Between the motor pinion and the second gear of an RC servo runs a double idler. Its datum is the round seat, 3.4 mm across, on which it turns.

1. It runs on a fixed 1.5 mm steel pin, greased, at 3,600 rpm.
2. Driver: brass pinion, 10 teeth, module 0.3, profile shift +0.4, 9.0 mm away, from below the seat to 1.45 mm above it. Ratio 5:1.
3. Driven: a nylon wheel 9.5 mm away on the same side, between 1.5 and 3.8 mm up. Ratio 4.4:1; its teeth will be made to match.
4. Another gear turns above, 4.2 mm from the seat.
5. A fixed post stands 7.95 mm from the pin's axis.
6. Torque at stall: 20 mN·m.

We need 200,000 a year.

Acetal slides well on steel and moulds accurately, so both sets of teeth and the bore are injection moulded in one half of the tool, where they stay concentric.

The lower wheel has 50 teeth with the matching shift of −0.4. It is 15.4 mm across, which leaves 0.27 mm to the post, and 1 mm thick, so it passes under the nylon wheel. Above it stand 10 teeth. With a 44-tooth mate, a module of 2 × 9.5/54 = 0.352 fills the centre distance.

The upper teeth carry 20/1.76 = 11 N over 2.3 mm, which I estimate at 43 MPa at the root, enough for stalls. The gear is 4.1 mm high, leaving 0.1 mm of end play, and its bore is 1.54 mm. The gate's scar is sunk in a well outside the seat.

CAD program (CadQuery, mm):

```python
"""First gear."""

from math import acos, cos, pi, radians, sin, tan
import cadquery as cq


class Mesh:
    def __init__(self, module, pinion, wheel, shift, backlash, stout):
        self.module, self.pinion, self.wheel = module, pinion, wheel
        self.shift, self.backlash, self.stout = shift, backlash, stout


DECK = 23.2
LEAD_IN = 0.3
MESH_1, MESH_3 = Mesh(0.3, 10, 50, 0.4, 0.06, 0.03), Mesh(0.5, 9, 29, 0.45, 0.04, 0.09)
SPAN_2 = MESH_3.module * (MESH_3.pinion + MESH_3.wheel) / 2
TEETH_2 = 10, 44  # both are moulded, and take the module that fills the span of mesh 3
MESH_2 = Mesh(2 * SPAN_2 / sum(TEETH_2), *TEETH_2, 0.4, 0.06, 0.03)
PRESSURE_ANGLE = 20
PLASTIC_BORE = 1.54
WHEEL_1 = 1
WHEEL_2 = 2.3
GAP_1 = 0.45
GAP_2 = 0.4
FILM = 0.05
GEAR_1_Z = DECK + 0.3  # undersides
GEAR_2_Z = GEAR_1_Z + WHEEL_1 + GAP_1
GEAR_3_Z = GEAR_2_Z + WHEEL_2 + GAP_2
GEAR_1_H = GEAR_3_Z - FILM - GEAR_1_Z
GATE_R1 = 3
WELL_D = 1.8
WELL_DEPTH = 0.4


def toothing(mesh, wheel):
    """Teeth, profile shift and thinning of a mesh's wheel or pinion."""
    if wheel:
        return mesh.wheel, -mesh.shift, mesh.backlash / 2 + mesh.stout
    return mesh.pinion, mesh.shift, mesh.backlash / 2 - mesh.stout


def tip_radius(mesh, wheel):
    count, shift, _ = toothing(mesh, wheel)
    return mesh.module * (count / 2 + 1 + shift)


def teeth(z, mesh, wheel, mate):
    """Involute outline with round roots. Toward the mate (degrees) a pinion has a tooth, a wheel a gap."""
    module, (count, shift, thinning) = mesh.module, toothing(mesh, wheel)
    alpha, pitch = radians(PRESSURE_ANGLE), module * count / 2
    base, root, tip = pitch * cos(alpha), pitch - (1.25 - shift) * module, tip_radius(mesh, wheel)
    foot = root + module / 4
    thickness = module * (pi / 2 + 2 * shift * tan(alpha)) - thinning

    def half(r):
        roll = acos(min(base / r, 1))
        return thickness / (2 * pitch) + tan(alpha) - alpha - tan(roll) + roll

    def at(r, angle):
        return r * cos(angle), r * sin(angle)

    radii, step = [foot + (tip - foot) * k / 5 for k in range(6)], 2 * pi / count
    plan = cq.Workplane("XY", origin=(0, 0, z))
    for k in range(count):
        a = radians(mate) + step * (k + wheel / 2)
        plan = (
            plan.spline([at(r, a - half(r)) for r in radii])
            .lineTo(*at(tip, a + half(tip)))
            .spline([at(r, a + half(r)) for r in reversed(radii)])
            .threePointArc(at(root, a + step / 2), at(foot, a + step - half(foot)))
        )
    return plan.close()


gear = (
    teeth(0, MESH_1, True, 180)
    .extrude(WHEEL_1)
    .union(teeth(WHEEL_1, MESH_2, False, 180).extrude(GEAR_1_H - WHEEL_1))
    .faces(">Z")
    .workplane(origin=(0, 0, 0))
    .hole(PLASTIC_BORE)
)

# Chamfer the lower mouth of the bore
gear = (
    gear.faces("<Z")
    .edges(cq.selectors.BoxSelector((-1, -1, -0.1), (1, 1, 0.1)))
    .chamfer(LEAD_IN)
)

well = cq.Workplane("XY").center(0, GATE_R1).circle(WELL_D / 2).extrude(WELL_DEPTH, taper=30)

result = gear.cut(well)
```
